Cables enter a robot's rolling forearm through the middle of its gear case. This sleeve turns with the gear and keeps the oil off them.
- It is fixed in the gear's 78 mm bore, which has a 0.8 mm chamfer at its mouth. The gear's recessed face is the datum; the bore runs 40 mm inward from it.
- Screw heads on that face leave a circle of 93 mm free.
- A radial shaft seal, 80 × 100 × 10, sits in the case's lid from 48 to 58 mm outward. The lid is fitted after the sleeve and brings the seal over its free end, lip first.
- The lid's outer face lies at 72 mm. No edge of the lid may rub the cables.
- Keep a way at least 60 mm wide for the cables and their plugs.
- Motion: ±300° at 120°/s.

A plain tube does this, turned from S355. The seal sees only 20 rpm, which is 0.08 m/s on 80 mm, so a ground surface is enough without hardening.

The inner 30 mm measure 78.08 mm and press into the gear. The press fit is also the oil joint there, so no screw or second seal is needed. The rest is 80 mm, the seal's size, and the small step between the two stops the sleeve at the gear's face. It bears there on only 0.2 mm all round, outside the bore's chamfer, so the press must stop as soon as it touches.

It stands 74 mm out, through the seal and 2 mm past the lid, so the cables touch the sleeve and not the lid's edge. The bore is 70 mm, wider than asked, and still leaves a 5 mm wall under the seal and 4 mm in the press fit.

The free end is tapered to lead in the seal. A plain 0.8 mm chamfer comes down only to 78.4 mm, where a seal on 80 mm needs about 75.5 mm, so the lip could fold or tear as the lid goes on. The last 6.2 mm therefore taper at 20° to the axis, from 80 down to 75.5 mm, with smooth, rounded edges. The taper starts 67.8 mm out, clear of the seal, and leaves a 2.75 mm wall at the tip before the bore's chamfer.

The model, in build123d:

```python
"""Cable sleeve."""

import math
from collections import namedtuple
from build123d import *

LEAD = 0.8
HEAVY = 0.08
Ring = namedtuple("Ring", "bore outside width")
SLEEVE_SEAL = Ring(80, 100, 10)
SEAL_TIP, SEAL_SLOPE = 75.5, 20  # the taper that opens the seal's lip: its small end, and its angle to the axis
TRAIN_START = 200
LID_THICK = 24
SPINDLE_END = 212
ROLL_WEB = 30
FAR_BEARING = 90
CASE_SPLIT = TRAIN_START + FAR_BEARING


def rounded(points):
    """A polygon; a third number rounds that corner."""
    edges, ends = [], []
    for before, here, after in zip([points[-1], *points], points, [*points[1:], points[0]]):
        c = Vector(*here[:2])
        a, b = (Vector(*before[:2]) - c).normalized(), (Vector(*after[:2]) - c).normalized()
        r, half = here[2] if len(here) > 2 else 0, math.acos(max(-1, a.dot(b))) / 2
        ends.append((c + a * (r / math.tan(half)), c + (a + b).normalized() * (r / math.sin(half) - r), c + b * (r / math.tan(half))) if r else (c, None, c))
    for (start, middle, end), following in zip(ends, [*ends[1:], ends[0]]):
        if middle is not None:
            edges.append(Edge.make_three_point_arc(start, middle, end))
        if (following[0] - end).length > 1e-6:
            edges.append(Edge.make_line(end, following[0]))
    sketch = Face(Wire(edges))
    return sketch if sketch.normal_at().Z > 0 else rounded(points[::-1])


def note(piece, kind, **sizes):
    """Enters a machined feature in the piece's feature list, from which its programs are written."""
    piece.features = [*piece.features, dict(kind=kind, **sizes)]


def finished(piece):
    solid = piece.part
    solid.features = piece.features
    return solid


def stepped(steps, start, way, edge):
    """The line (radius, height) along turned steps (diameter, length), with a chamfer on each free corner, except on low steps and in bores of 10 or less; way is 1 outside and -1 inside."""
    line, z = [], start
    for k, (d, length) in enumerate(steps):
        r, c = d / 2, []
        for j in (k - 1, k + 1):
            rise = way * (d - steps[j][0]) / 2 if 0 <= j < len(steps) else edge + 1
            c.append(edge if (way > 0 or d > 10) and rise > edge + 0.45 else 0)
        line += [(r - way * c[0], z), (r, z + c[0])] if c[0] else [(r, z)]
        z += length
        line += [(r, z - c[1]), (r - way * c[1], z)] if c[1] else [(r, z)]
    return line


def turned(piece, outside, inside=None, start=0, edge=LEAD, tip=0):
    """A turned body along z from its steps (diameter, length); inside may be one bore; tip: the diameter to which the far end tapers, to lead in a seal."""
    length = sum(step[1] for step in outside)
    inside = inside if isinstance(inside, list) else [(inside or 0, length)]
    outer, inner = stepped(outside, start, 1, edge), stepped(inside, start, -1, edge)
    if tip:  # in place of the last chamfer, with both edges rounded
        r, end = outside[-1][0] / 2, start + length
        outer[-2:] = [(r, end - (r - tip / 2) / math.tan(math.radians(SEAL_SLOPE)), 2), (tip / 2, end, 0.5)]
    revolve(Plane.XZ * rounded(outer + inner[::-1]), Axis.Z)
    note(piece, "turned", outer=outer, inner=inner)


with BuildPart() as sleeve:  # leads the harness through the gear oil
    sleeve.features = []
    turned(sleeve, [(SLEEVE_SEAL.bore - 2 + HEAVY, ROLL_WEB), (SLEEVE_SEAL.bore, CASE_SPLIT + LID_THICK + 2 - SPINDLE_END - ROLL_WEB)], 70, start=-ROLL_WEB, tip=SEAL_TIP)

result = finished(sleeve)
```
